A steel screw, Tr10 x 2, draws a gripper's wedge down to close the jaws; this nut joins the two. Datum: the wedge's flat underside on the screw's axis, z up.

- Wedge: bore 16 H7, 14 mm deep, open downward. Four M3 screws come down through it at (±6, ±11) mm and end 5 mm below the datum.
- Screw: with the wedge raised, its full thread ends 11 mm above the datum.
- Everything below the wedge runs in a 32 mm bore. With the wedge lowered, fixed screw heads stand 5.5 mm below the datum.
- Thrust is up to 1380 N, pulling the nut down and away from the wedge. The screw runs at 645 rpm in lithium grease.
- The pair must not seize or need service.
- 400 a year.

Steel on steel could seize in a sliding thread under load, so the nut is phosphor bronze. It is turned and threaded in one chucking, which keeps thread and spigot on one axis.

The spigot is 15.96 mm in diameter and 13 mm long and centres the nut in the wedge. A flange of 31 x 5 mm lies under the wedge and runs clear in the 32 mm bore. Since the thrust pulls the nut away, the M3 screws carry it: 1380 / 4 = 345 N each, in threads through the full 5 mm of flange.

The thread is shortest engaged with the wedge raised: 14.5 mm, or 7.25 turns. Flank pressure is then 1380 / (7.25 x π x 9 x 1) = 6.7 N/mm², low for greased bronze. Chamfers of 1.5 mm at both ends let the screw start cleanly.

The model, in FreeCAD:

```python
"""Lead nut. Origin on the flange's seat."""

import math
import FreeCAD as App
import Part
from FreeCAD import Vector

BODY_H = 102
CEILING_Z = 53
LEAD_IN = 0.5
TRACK_H = 18
WEDGE_Z = BODY_H + TRACK_H - 0.5
HEAD_H = 17
SHANK_L = 21
TR_D, TR_PITCH, TR_ANGLE, TR_CREST_GAP, TR_PLAY = 10, 2, 30, 0.25, 0.05
TR_CHAMFER = 1.5  # trims the threads' ends and leads them in
NUT_D, NUT_L, NUT_PLAY, NUT_FLANGE_D, NUT_FLANGE_T = 16, 13, 0.04, 31, 5
NUT_SCREWS = [(x, y) for x in (-6, 6) for y in (-11, 11)]
NUT_Z = WEDGE_Z - HEAD_H - SHANK_L
SCREW_TOP = 53.5
DISCS = 5
DISC_FITTED = 1.9
CUP_LIP = 2
PILOT_H = 1
SCREW_Z = CEILING_Z - PILOT_H - DISCS * DISC_FITTED - CUP_LIP


def tan(degrees):
    return math.tan(math.radians(degrees))


def profile(*points):
    """A closed wire through (radius, z) points."""
    corners = [Vector(r, 0, z) for r, z in points]
    return Part.makePolygon(corners + corners[:1])


def turned(*points):
    """A solid of revolution about z through (radius, z) points."""
    return Part.Face(profile(*points)).revolve(Vector(0, 0, 0), Vector(0, 0, 1), 360)


def thread_groove(floor, mouth, z):
    """One turn of a trapezoidal groove between two radii, whose middle starts on +x at z."""
    pitch_r = (TR_D - TR_PITCH / 2) / 2
    way = math.copysign(1, mouth - floor)
    a, b = ((TR_PITCH / 2 + TR_PLAY) / 2 + way * (r - pitch_r) * tan(TR_ANGLE / 2) for r in (floor, mouth))
    path = Part.Wire(Part.makeHelix(TR_PITCH, TR_PITCH, pitch_r).Edges)
    section = profile((floor, -a), (mouth, -b), (mouth, b), (floor, a))
    groove = path.makePipeShell([section], True, True)
    return groove.translated(Vector(0, 0, z))


minor, spigot = (TR_D - TR_PITCH) / 2, (NUT_D - NUT_PLAY) / 2
first = SCREW_TOP + SCREW_Z - NUT_Z + TR_PITCH / 2  # its grooves take the screw's crests
nut = turned((minor, TR_CHAMFER - NUT_FLANGE_T), (minor + TR_CHAMFER, -NUT_FLANGE_T),
             (NUT_FLANGE_D / 2 - LEAD_IN, -NUT_FLANGE_T), (NUT_FLANGE_D / 2, LEAD_IN - NUT_FLANGE_T), (NUT_FLANGE_D / 2, 0),
             (spigot, 0), (spigot, NUT_L - LEAD_IN), (spigot - LEAD_IN, NUT_L), (minor + TR_CHAMFER, NUT_L), (minor, NUT_L - TR_CHAMFER))
groove = thread_groove(TR_D / 2 + TR_CREST_GAP, minor - 0.2, first)
for k in range(int((first + NUT_FLANGE_T) / TR_PITCH) + 3):
    nut = nut.cut(groove.translated(Vector(0, 0, -k * TR_PITCH)))
for x, y in NUT_SCREWS:
    nut = nut.cut(Part.makeCylinder(3 / 2, NUT_FLANGE_T, Vector(x, y, -NUT_FLANGE_T)))

result = nut
Part.show(result)
```
